- Needed: 40,000 a year, two for each 1U rack power strip, one at each end.
- Job: bolts the strip to a rack post, with the strip straight or turned 45 degrees up or down.
- Datum: centre of the strip's flat end face, 44 mm square.
- Rack: M6 holes 11.05 outboard of that face, at mid-height and 15.875 above and below. The rack face ends 19.8 outboard. The ear's front is flush with the strip's, 22 ahead of the datum.
- The post begins 3.5 outboard, and screw heads 1.5 high must also pass it.
- Strip: M4 threads 12 above and below the datum. Radial slots 7 × 3.6 and 1.2 deep lie at radius 12, toward the front and 45 degrees either side.
- At one end a 7 mm cord leaves at the datum, in a collar 13.5 across and 3 high. The bracket must come off with the cord in place.
- Load: up to 60 N rearward on one ear. Height limit 44.45.

Leg and screw head share 3.5 mm beside the post. Steel DC01 of 1.52 mm with the 1.5 head takes 3.02. With 60 N acting 11.05 mm from the leg, the bend sees 60 × 11.05 / (44 × 1.52² / 6) = 39 MPa. Across the screw holes and the cord's hole only 20.2 mm of the leg's width is left, which gives at most 85 MPa, still below the steel's yield of at least 140.

It is pierced, bent and parted in a progressive die, then tumbled and powder coated black. The ear's holes are 10.5 × 7, longer across the rack to take up its tolerance.

Six 4.5 mm holes at radius 12 form three pairs, one for each angle. A half-sheared peg, 3 across and 0.8 high, drops into the strip's slot and shows the fitter the position before the screws go in.

The middle is a 14.8 mm hole for the collar, open to the rear through an 8.5 throat. The 7 mm cord passes the throat, so the same bracket serves both ends and can be refitted at any time.

The part in OpenSCAD (millimetres):

```openscad
// Bracket. The leg lies on the cap's end face, z = 0, and the ear stands up at its front.

$fn = 96;
eps = 0.01;

RACK_WIDTH = 482.6;
RACK_COLUMNS = 465.1;
RACK_PITCH = 15.875;
LENGTH = 443;  // over the caps, which are square
HEIGHT = 44;
BOLT_RADIUS = 12;
TILT = 45;  // straight or tilted either way; no quarter turn and no depth settings
PEG_D = 3;
PEG_HEIGHT = 0.8;
BRACKET_T = 1.52;
BRACKET_R = 1;
EAR_CORNER = 4.5;
EAR_HOLE = [10.5, 7, 3.2];
EAR = (RACK_WIDTH - LENGTH) / 2;
EAR_HOLE_AT = (RACK_COLUMNS - LENGTH) / 2;
LEG_END = 15.5;
LEG_CORNER = 7;
BOLT_HOLE = 4.5;
KEYHOLE_D = 14.8;
KEYHOLE_THROAT = 8.5;
BOLT_ANGLES = [for (side = [90, -90], tilt = [-TILT, 0, TILT]) side + tilt];

function arc(centre, r, from, to, steps = $fn / 4) =
    [for (i = [0:steps])
        let (a = from + (to - from) * i / steps)
        centre + r * [cos(a), sin(a)]];

// bent sheet, a little oversize for the outlines to trim
module sheet() {
    bend = [-HEIGHT / 2 + BRACKET_T + BRACKET_R, BRACKET_T + BRACKET_R];
    rotate([90, 0, 0])
        linear_extrude(HEIGHT + 2 * eps, center = true)
            polygon(concat(
                [[LEG_END + eps, 0], [LEG_END + eps, BRACKET_T]],
                arc(bend, BRACKET_R, 270, 180),
                [[-HEIGHT / 2 + BRACKET_T, EAR + eps], [-HEIGHT / 2, EAR + eps]],
                arc(bend, BRACKET_R + BRACKET_T, 180, 270)
            ));
}

// runs from y = 0 to a far end with round corners
module outline(length, corner) {
    hull() {
        translate([-HEIGHT / 2, -eps])
            square([HEIGHT, eps]);
        for (side = [-1, 1])
            translate([side * (HEIGHT / 2 - corner), length - corner])
                circle(r = corner);
    }
}

module bracket() {
    intersection() {
        sheet();
        // ear, seen from the front
        translate([-HEIGHT / 2 - eps, 0, 0])
            rotate([90, 0, 90])
                linear_extrude(HEIGHT / 2 + LEG_END + 3 * eps)
                    outline(EAR, EAR_CORNER);
        // leg, seen from above
        translate([-HEIGHT / 2, 0, -eps])
            linear_extrude(EAR + 3 * eps)
                rotate(-90)
                    outline(HEIGHT / 2 + LEG_END, LEG_CORNER);
    }
}

module ear_holes() {
    r = EAR_HOLE[2];
    for (i = [-1:1])
        translate([-HEIGHT / 2 - eps, i * RACK_PITCH, EAR_HOLE_AT])
            rotate([90, 0, 90])
                linear_extrude(BRACKET_T + 2 * eps)
                    offset(r = r)
                        square([EAR_HOLE[1] - 2 * r, EAR_HOLE[0] - 2 * r], center = true);
}

// keyhole for the cord and a pair of holes for each tilt
module keyhole() {
    translate([0, 0, -eps])
        linear_extrude(BRACKET_T + 2 * eps) {
            circle(d = KEYHOLE_D);
            translate([0, -KEYHOLE_THROAT / 2])
                square([LEG_END + eps, KEYHOLE_THROAT]);
        }
}

module bolt_holes() {
    for (a = BOLT_ANGLES)
        translate([BOLT_RADIUS * cos(a), BOLT_RADIUS * sin(a), -eps])
            cylinder(d = BOLT_HOLE, h = BRACKET_T + 2 * eps);
}

// half-sheared peg
module peg() {
    translate([-BOLT_RADIUS, 0, -PEG_HEIGHT])
        cylinder(d = PEG_D, h = PEG_HEIGHT + eps);
}

difference() {
    union() {
        bracket();
        peg();
    }
    ear_holes();
    keyhole();
    bolt_holes();
    translate([0, 0, BRACKET_T])
        peg();
}
```
